A 4 mm steel push rod slides 18.5 mm through the floor of a button well that gets wet with spray and soap. Design the seal that keeps this water from following the rod into the works below.

Datum: the well's floor. A plastic spout stands on it round the rod, 6.8 mm outside and 4 mm high, with a 4.6 mm hole. The button's return spring surrounds the spout, 8.9 mm inside and 10.1 mm outside; its lower end stands 1 mm above the floor and presses with 0.7 to 2.2 N. At full stroke the button's post comes down to 8.9 mm.

The hand force on the button is nearly used up, so drag on the rod must be slight. It should go on by hand, without glue. 40,000 a year.

The shape is a small hat in EPDM, which stands water and soap. Its neck is stretched over the spout: the 6.5 mm bore grips the 6.8 mm plastic, so water can't creep under it. Its 11 mm brim is 1 mm thick and lies under the spring, which holds it down without glue.

Above the spout the wall thins to 0.4 mm and runs in to a lip of 3.3 mm bore. On the 4 mm rod that is 0.35 mm of interference per side, over a 0.5 mm land, and the lip is greased with silicone grease, as mineral grease would swell the EPDM. This keeps the drag low.

The rod's play sets both sizes. It has 0.3 mm per side in the spout's hole, and a press can push it over by all of that. A lip of 3.8 mm bore on a 1 mm wall would have only 0.1 mm of interference, a third of the play, and be too stiff to follow: it would open on the other side. With 0.35 mm, 0.05 mm is left there even if the lip stays where it is, and the 0.4 mm wall lets it follow the rod. The thin wall also keeps the drag about as low as the smaller interference would on the thick one.

The neck is 8.5 mm outside, about 8.7 mm once stretched, so it just clears the spring's 8.9 mm. The whole is 7 mm high and stays 1.9 mm below the button's post at full stroke. It is compression moulded, parted under the brim.

CAD program (FreeCAD, mm):

```python
"""Rod wiper. A hat whose brim lies under the button spring, and whose greased lip lies lightly on the rod."""

import FreeCAD as App
import Part
from FreeCAD import Vector

SPOUT_D = 6.8
SPOUT_H = 4
BRIM_T = 1
ROD_D = 4


def turned(points):
    """A body of revolution about z from its (radius, z) corners."""
    corners = [Vector(r, 0, z) for r, z in points]
    profile = Part.Face(Part.makePolygon(corners + corners[:1]))
    return profile.revolve(Vector(0, 0, 0), Vector(0, 0, 1), 360)


# The lip's interference exceeds the rod's play of 0.3 per side in the spout, and its 0.4 wall follows the rod
bore, lip, neck = SPOUT_D / 2 - 0.15, ROD_D / 2 - 0.35, SPOUT_H + 0.5

result = turned([(bore + 0.5, 0), (5.5, 0), (5.5, BRIM_T), (bore + 1, BRIM_T), (bore + 1, neck - 0.6), (lip + 0.5, neck + 2), (lip + 0.4, neck + 2.5),
                 (lip, neck + 2.5), (lip, neck + 2), (bore, neck), (bore, 0.5)])
Part.show(result)
```
